- Holds one detachable landing leg under a 2 kg drone's hub, and carries the latch that keeps it in.
- Datum: a point on the leg's axis, 6.7 mm below the hub's flat underside. From there the leg runs down and outward, 35° from vertical.
- Hub: three M3 screws come from above and reach 5.2 mm below the underside. Two lie 13.6 mm inboard of the datum, 7 mm to either side, and one 8.4 mm outboard.
- Leg: 8 mm across. Its end stops 8 mm down the axis, and its first 16 mm have a flat 3 mm from the axis, on the inboard side.
- Latch: a rocker 6 mm wide on a 2 mm pin, 10 mm outboard of the axis and 22 mm down. Its claw enters the leg 12 to 16 mm down, and a 6 N spring pushes 32 mm down.
- Load: 90 N upward at the foot, 281 mm down the axis.
- Rain and mud; 600 a year.

A foot pushed up far outboard levers the inner screws out of the socket. About the flange's outer edge, 90 N x 148 mm is shared by two screws 27 mm away, so each pulls with about 250 N. That calls for metal threads, so the 7 mm flange takes heat-set inserts. Their holes are 6 mm deep and blind, and the 1 mm floor keeps rain off the screws.

The slanted bore, latch cheeks and flange would need a mould with several slides. Printing in PA12 powder makes them in one piece.

The barrel is 13 mm across with an 8.3 mm bore, flared at the mouth to guide the leg. A flat in the bore meets the leg's flat, so the leg enters one way only and can't turn out of its latch. A tapering gusset joins barrel to flange, also against side knocks.

Two cheeks, 14 mm over their outsides, hold the pin, whose ends are bonded into 2.2 mm holes. A window lets the claw in, and a 3.9 mm pip seats the spring.

CAD program (CadQuery, mm):

```python
"""Leg socket. The origin is the datum on the leg's axis. z runs up the leg and x outboard, so the hub's vertical leans 35 degrees from z toward +x."""

import cadquery as cq

PLAY = 0.2  # between sintered pieces
PIN_SEAT = 2.2
LATCH_PIP = 3.9
DECK_Z = 238.5
SHELL_FLOOR = -1.8
LEG_HEAD_R, LEG_HEAD_Z, LEG_SPLAY = 59.6, 230, 35
LEG_D = 8
SOCKET_D, SOCKET_L, SOCKET_BORE, SOCKET_FLOOR = 13, 41, 8.3, 8
SOCKET_SCREWS, SOCKET_FLANGE_T = [(46, 7), (46, -7), (68, 0)], 7  # from the hub's axis, and across; a landing pulls on the inner pair
SOCKET_INSERT_HOLE = (4, 6)  # 1 deeper than the heat-set insert M3 x 5, and blind, which keeps rain off the screw
PLUG_HEAD = 16
KEY_FLAT = 3  # on the leg, opposite the latch's claw: the leg goes in one way only, and can't turn out of its latch
LATCH_PIVOT = (10, -22)
LATCH_W = 6
LATCH_SPRING = -32


def block(x0, x1, y0, y1, z0, z1):
    """A box between its limits."""
    return cq.Workplane("XY", origin=(x0, y0, z0)).box(x1 - x0, y1 - y0, z1 - z0, centered=False)


def oblong(length, width, r, z=0, x=0):
    return cq.Sketch().rect(length, width).vertices().fillet(r).reset().moved(cq.Location(cq.Vector(x, 0, z)))


top, r = DECK_Z + SHELL_FLOOR - LEG_HEAD_Z, SOCKET_D / 2
screws = [(x - LEG_HEAD_R, y) for x, y in SOCKET_SCREWS]
(inner, wide), outer, under = screws[0], screws[2][0], top - SOCKET_FLANGE_T

half = [(inner - 4.6, wide + 4.6), (inner + 6, wide + 4.6), (outer + 5, 5.5)]
gusset = (
    cq.Workplane("XY")
    .placeSketch(oblong(16, 2 * wide + 3, 2, under, inner + 7), oblong(5, 5, 2, -20, 9.5))
    .loft()
)  # also against a knock from the side
flange = (
    cq.Workplane("XY", origin=(0, 0, under))
    .polyline(half + [(x, -y) for x, y in half[::-1]])
    .close()
    .extrude(SOCKET_FLANGE_T)
    .edges("|Z")
    .fillet(4)
    .union(gusset)
    .rotate((0, 0, 0), (0, 1, 0), LEG_SPLAY)
)

insert_d, insert_depth = SOCKET_INSERT_HOLE
inserts = (
    cq.Workplane("XY", origin=(0, 0, top))
    .pushPoints(screws)
    .circle(insert_d / 2)
    .extrude(-insert_depth)
    .rotate((0, 0, 0), (0, 1, 0), LEG_SPLAY)
)

cheek = (
    cq.Workplane("XZ")
    .polyline([(0, -8), (0, -33), (7, -31), (LATCH_PIVOT[0] + 3.4, LATCH_PIVOT[1] - 3), (LATCH_PIVOT[0] + 3.4, LATCH_PIVOT[1] + 3), (7, -8)])
    .close()
    .extrude(7, both=True)
    .edges("|Y and (not <X)")
    .fillet(2.5)
)

pip = cq.Workplane("YZ", origin=(r, 0, LATCH_SPRING)).circle(LATCH_PIP / 2).extrude(2)

bore = (
    cq.Workplane("XZ")
    .polyline([(0, -SOCKET_FLOOR), (SOCKET_BORE / 2, -SOCKET_FLOOR), (SOCKET_BORE / 2, -SOCKET_L + 0.5), (SOCKET_BORE / 2 + 0.5, -SOCKET_L), (0, -SOCKET_L)])
    .close()
    .revolve(360, (0, 0), (0, 1))
)

key, end = -KEY_FLAT - (SOCKET_BORE - LEG_D) / 2, PLAY - SOCKET_FLOOR - PLUG_HEAD
key_flat = (
    cq.Workplane("XZ")
    .polyline([(key, -SOCKET_FLOOR), (key, end + 1), (key - 1, end), (key - 1, -SOCKET_FLOOR)])
    .close()
    .extrude(3, both=True)
)  # meets the leg's flat

pin = cq.Workplane("XZ").center(*LATCH_PIVOT).circle(PIN_SEAT / 2).extrude(10, both=True)

slot = LATCH_W / 2 + PLAY
socket = (
    cq.Workplane("XY", origin=(0, 0, 3))
    .circle(r)
    .extrude(-(SOCKET_L + 3))
    .faces("<Z")
    .edges()
    .fillet(1.2)
    .union(flange)
    .union(block(0, r, -slot, slot, -SOCKET_L + 1.5, -6))
    .union(cheek)
    .cut(block(r, 20, -slot, slot, -SOCKET_L, -7))
    .cut(block(0, 20, -slot, slot, -17.2, -10))  # the claw's window
    .union(pip)
    .cut(bore)
    .union(key_flat)
    .cut(pin)
    .cut(inserts)
)

result = socket
```
